Two motors in each robot arm, 2,400 a year, have a magnet ring that turns round the outside of the stator, and that ring must be joined to the motor's shaft. Measured rearward from the back of the shaft's front bearing, the ring (80 mm outside, 76.6 mm bore) ends at 3.6 mm, the stator's parts reach 1.1 mm between 51 and 72 mm diameter, the rear bearing's seat begins at 6.1 mm, and the shaft between the bearings is a hardened straight knurl on a 4.55 mm blank. A gear carrier, 36 mm across, ends level with the front bearing and turns at another speed, so only that bearing's inner ring, 6.9 mm outside, may be touched; the joint carries 3.2 N m at up to 2,750 rpm, and should add little inertia.

There are 5 mm between stator and rear bearing, so the hub is a flat disc, 3 mm thick, with 1 mm of air on each side. It is turned from 7075, with spigot and bore in one chucking, so that the magnets run true.

The bore is 4.5 mm, and the hard knurl cuts its own grooves as the hub is pressed on. Over the 5.1 mm length, 3.2 N m shears the aluminium at about 20 MPa. A 6.8 mm tip rests on the bearing's inner ring, and the boss behind it stands 0.5 mm clear of the carrier.

At the rim, a 76.56 mm spigot centres the magnet ring, with 0.04 mm for adhesive, and a 79.4 mm flange stops it. Six 18 mm windows take out 13 g and leave 6 mm spokes between them.

CAD program (CadQuery, mm):

```python
"""Large rotor hub. The back of the shaft's front bearing lies at z = -23.4, and rearward is -z."""

import cadquery as cq

BOND = 0.04
LEAD = 0.3
KNURL_FIT = 0.05
carrier_z = -23.4
knurl = 4.55  # the knurl rises to 4.8, so the front bearing passes it
rotor_d, yoke_bore, rotor_z = 80, 76.6, -27

bore, boss, spigot, z = (knurl - KNURL_FIT) / 2, 3.4, (yoke_bore - BOND) / 2, rotor_z
front = carrier_z

hub = (
    cq.Workplane("XZ")
    .polyline([
        (bore, front - LEAD), (bore + LEAD, front), (boss, front), (boss, front - 0.5),
        (7, front - 0.5), (7, z + 1.5),
        (spigot - LEAD, z + 1.5), (spigot, z + 1.5 - LEAD), (spigot, z),
        (rotor_d / 2 - 0.3, z), (rotor_d / 2 - 0.3, z - 1.5), (bore, z - 1.5),
    ])
    .close()
    .revolve(360, (0, 0), (0, 1))
)
holes = (
    cq.Workplane("XY", origin=(0, 0, z + 1.5))
    .polarArray(24, 0, 360, 6)
    .circle(18 / 2)
    .extrude(-3)
)

result = hub.cut(holes)
```
